Inside a robot joint, one part must hold the motor's stator, the rotor's front bearing and the reducer on a common axis.

- Datum: joint axis; z 0 is the housing's front face, +z towards the motor.
- Housing: bore 62 for the first 11 mm, six M3 threads on a 74 mm circle.
- Reducer: flange 80 across with a 52 mm centring bore, seated at z −4, held by the same screws. Peak torque 70 N m.
- Bearing: 26 across, 5 wide, at z −2 to 3.
- Stator: 50 across, z 8 to 22; its coils, 46.8 across, reach 4 further at both ends. Peak 1 N m; its heat must get out.
- Rear cover: seats at z 29 with three M2.5 screws on a 56 mm circle.
- Three 1.5 mm leads leave sideways at z 24.8.
- The reducer's grease must stay out of the motor, and splashes out of the joint.
- Make 360 a year.

Three round seats on one axis call for a lathe, so the case is turned from 6061. Aluminium also carries the stator's heat to the housing.

The barrel is 61.96 mm across for the housing's 62 mm bore. The stator is glued in a 50.05 mm bore against a shoulder at z 8, and a 48 mm recess below it clears the coils. The bearing has a 26.02 mm seat with a lip behind it. A nose of 51.96 mm centres the reducer.

Reducer torque doesn't go through the barrel. The 4 mm flange is clamped between reducer and housing by the six M3 screws, which each see 70 / 0.037 / 6 = 315 N to be held by friction. They must be class 12.9: tightened to 2 N m, each clamps with 2 / (0.2 × 0.003) = 3300 N and holds 500 N at a friction of 0.15. Class 8.8 at 1.2 N m would hold only 300 N.

An O-ring groove in the flange's face keeps the grease in, and one round the barrel keeps water out. The grease's way to the motor is through the bearing, so that is glued in and must have rubber seals on both sides (2RS). A 6 mm slot at the rear lets the leads out within the barrel's outline, so the housing can slide over them.

The model, in FreeCAD:

```python
"""Large motor case."""

import math

import FreeCAD as App
import Part
from FreeCAD import Vector

CASE_FLANGE, STACK_Z, BEARING_W = 4, 8, 5
LEAD_IN = 0.5
FIT = 0.04
BOND = 0.05
CORD = 1.5
FACE_CORD = 1
FACE_GROOVE = (1.5, 0.75)
LEAD_SLOT, LEAD_SLOT_ANGLE = 6, 90  # the motor's leads lie in it while the housing is pushed over them

# z = 0 is the housing's front face, +z points to the cap and +x to the branch.
screws = 6  # round a socket, and round the bearing
ring_od = 80  # crossed roller bearing
ring_pcd = 74
ring_m = 3
pitch_d = 43
stator = 50  # frameless motor
stack = 14
bearing_od = 26
case_od = 62

bearing_seat = bearing_od + 0.02  # the outer rings slide in
flex_pilot = pitch_d + 9
case_end = STACK_Z + stack + 7
case_pcd = (case_od + stator) / 2
lead_z = STACK_Z + stack + 2.8
grease_ring = flex_pilot + 4  # bore of the O-ring on the motor case

PITCH = {2.5: 0.45}
CLEAR = {3: 3.4}
AXIS = Vector(0, 0, 1)


def polar(r, degrees):
    return r * math.cos(math.radians(degrees)), r * math.sin(math.radians(degrees))


def ring_of(pcd, count, start=0):
    return [polar(pcd / 2, start + k * 360 / count) for k in range(count)]


def half_section(*corners):
    """Half section of a round piece from corners (diameter, z) or (diameter, z, chamfer)."""
    spots, points = [Vector(c[0] / 2, 0, c[1]) for c in corners], []
    for k, corner in enumerate(corners):
        near = (spots[k - 1], spots[(k + 1) % len(spots)]) if len(corner) > 2 else ()
        points += [spots[k] + (p - spots[k]).normalize() * corner[2] for p in near] or [spots[k]]
    return Part.Face(Part.makePolygon(points + [points[0]]))


def turned(section):
    return section.revolve(Vector(0, 0, 0), AXIS, 360)


def tapped_hole(m, depth, place):
    """A blind thread down from a place, with the core hole below it."""
    thread = Part.makeCylinder(m / 2, depth, place, -AXIS)
    core = Part.makeCylinder((m - PITCH[m]) / 2, depth + 2 * PITCH[m], place, -AXIS)
    return thread.fuse(core)


def notch(r, angle, wide, z, height):
    """A slot from the radius r out over a rim."""
    slot = Part.makeBox(20, wide, height, Vector(r, -wide / 2, z))
    return slot.rotated(Vector(0, 0, 0), AXIS, angle)


def face_groove(bore, z, way):
    """The groove of an O-ring in a face."""
    (wide, deep), middle = FACE_GROOVE, bore + FACE_CORD
    return turned(half_section((middle - wide, z), (middle + wide, z), (middle + wide, z + way * deep), (middle - wide, z + way * deep)))


def make_motor_case():
    barrel, groove, nose = case_od - FIT, case_od - 1.6 * CORD, -CASE_FLANGE - 1.5
    case = turned(half_section(
        (bearing_od - 2.5, nose), (flex_pilot - FIT, nose, LEAD_IN), (flex_pilot - FIT, -CASE_FLANGE),
        (ring_od, -CASE_FLANGE), (ring_od, 0), (barrel, 0),
        (barrel, 3), (groove, 3), (groove, 5), (barrel, 5),
        (barrel, case_end, LEAD_IN), (stator + BOND, case_end, LEAD_IN), (stator + BOND, STACK_Z),
        (stator - 2, STACK_Z), (stator - 2, 3),
        (bearing_seat, 3, LEAD_IN), (bearing_seat, 3 - BEARING_W), (bearing_od - 2.5, 3 - BEARING_W)))
    for x, y in ring_of(ring_pcd, screws):
        case = case.cut(Part.makeCylinder(CLEAR[ring_m] / 2, CASE_FLANGE + 2, Vector(x, y, -CASE_FLANGE - 1)))
    for x, y in ring_of(case_pcd, 3):
        case = case.cut(tapped_hole(2.5, 7, Vector(x, y, case_end)))
    case = case.cut(notch(stator / 2 - LEAD_SLOT, LEAD_SLOT_ANGLE, LEAD_SLOT, lead_z - 2, case_end))
    return case.cut(face_groove(grease_ring, -CASE_FLANGE, 1))


result = make_motor_case()
Part.show(result)
```
